Please design the upper half of a folding propeller's hub. The lower half is a flat-topped bar that turns with the motor. Take its top face and the rotor axis as datum.

Two 3 mm pivot pins stand 10 mm either side of the axis. Their heads are 6 mm across and 1.2 mm high, go in from above, and may stand 0.2 mm proud. On each pin sits a blade root 3.4 mm thick between two 0.3 mm washers, with 0.2 mm of end play to be kept. Each blade flares by 24° a side from a half width of 4.05 mm at the pivot. It must swing at least 110° either way from straight and then be stopped by your part.

The lower half has two screw wells, 4.3 mm wide, centred 4.9 mm from the axis on opposite sides. Don't rest on them. At 8,000 rpm each pin pulls your part outward with about 63 N. Quantity: 8,000 a year.

Washers, root and play add up to 4.2 mm, and something has to hold that gap when the pins are clipped tight. A post under the middle of the plate does it, and it also stops the blades. At 4.6 mm across it lets them swing 180 - 24 - 37 = 119°. Its foot narrows to 4.5 mm and lands between the screw wells, whose edges begin 2.75 mm from the axis.

Plate and post are one moulding in PA6-GF30, parted at the plate's underside. A 2.2 mm core runs up the post, so its wall is about 1.2 mm and doesn't sink.

The plate is 2.2 mm thick. Recesses 6.4 mm wide and 1 mm deep take the pin heads and leave 1.2 mm of nylon round each pin. The pull of 63 N on 3 × 1.2 mm is 17.5 MPa, which the filled nylon carries. In plan it is a bar of 41 by 14 mm with round ends and a 0.6 mm radius on its top edge.

The model, in FreeCAD:

```python
"""Hub plate. Its underside is z = 0, on the rotor axis and 4.2 mm above the lower half's top face.

HUB_BASE_H, BLADE_Z and HUB_PLATE_Z are heights from the lower half's underside.
"""

import math
import FreeCAD as App
import Part
from FreeCAD import Vector

DRAFT = 1
HUB_L = 41
HUB_W = 14
HUB_PLATE_T = 2.2
HUB_BASE_H = 4.5
HUB_STOP_D = 4.6
PIVOT_R, PIVOT_D, PIVOT_HEAD_D, PIVOT_HEAD_T = 10, 3, 6, 1
ROOT_T = 3.4
WASHER_T = 0.3
BLADE_PLAY = 0.2
BLADE_Z = HUB_BASE_H + WASHER_T + ROOT_T / 2
HUB_PLATE_Z = BLADE_Z + ROOT_T / 2 + BLADE_PLAY + WASHER_T


def slope(degrees):
    return math.tan(math.radians(degrees))


def posts(spots, z0, z1, d):
    """Round bosses or core pins, d across at z0 and narrowing toward z1."""
    narrow = d - 2 * abs(z1 - z0) * slope(DRAFT)
    return [Part.makeCone(d / 2, narrow / 2, abs(z1 - z0), Vector(x, y, z0), Vector(0, 0, z1 - z0)) for x, y in spots]


def hub_plan(length, width):
    """A bar with gently bowed sides and round ends."""
    x, r = length / 2 - 0.37 * width, 0.37 * width
    a, b = Vector(x + 0.2 * r, 0.98 * r, 0), Vector(x + 0.2 * r, -0.98 * r, 0)
    c, d = Vector(-a.x, a.y, 0), Vector(-b.x, b.y, 0)
    arcs = [
        (b, Vector(x + r, 0, 0), a),
        (a, Vector(0, width / 2, 0), c),
        (c, Vector(-x - r, 0, 0), d),
        (d, Vector(0, -width / 2, 0), b),
    ]
    return Part.Face(Part.Wire([Part.Arc(*arc).toShape() for arc in arcs]))


plate = hub_plan(HUB_L, HUB_W).extrude(Vector(0, 0, HUB_PLATE_T))
plate = plate.makeFillet(0.6, [e for e in plate.Edges if e.BoundBox.ZMin > HUB_PLATE_T - 0.01])
plate = plate.fuse(posts([(0, 0)], 0, HUB_BASE_H - HUB_PLATE_Z, HUB_STOP_D + 0.04)).removeSplitter()  # stands on the base, and stops the blades
plate = plate.cut(posts([(0, 0)], HUB_BASE_H - HUB_PLATE_Z, 0, 2.2))
for x in (PIVOT_R, -PIVOT_R):
    hole = Part.makeCylinder(PIVOT_D / 2 + 0.075, HUB_PLATE_T + 2, Vector(x, 0, -1))
    head = Part.makeCylinder(PIVOT_HEAD_D / 2 + 0.2, PIVOT_HEAD_T + 1, Vector(x, 0, HUB_PLATE_T - PIVOT_HEAD_T))
    plate = plate.cut(hole.fuse(head))

result = plate
Part.show(result)
```
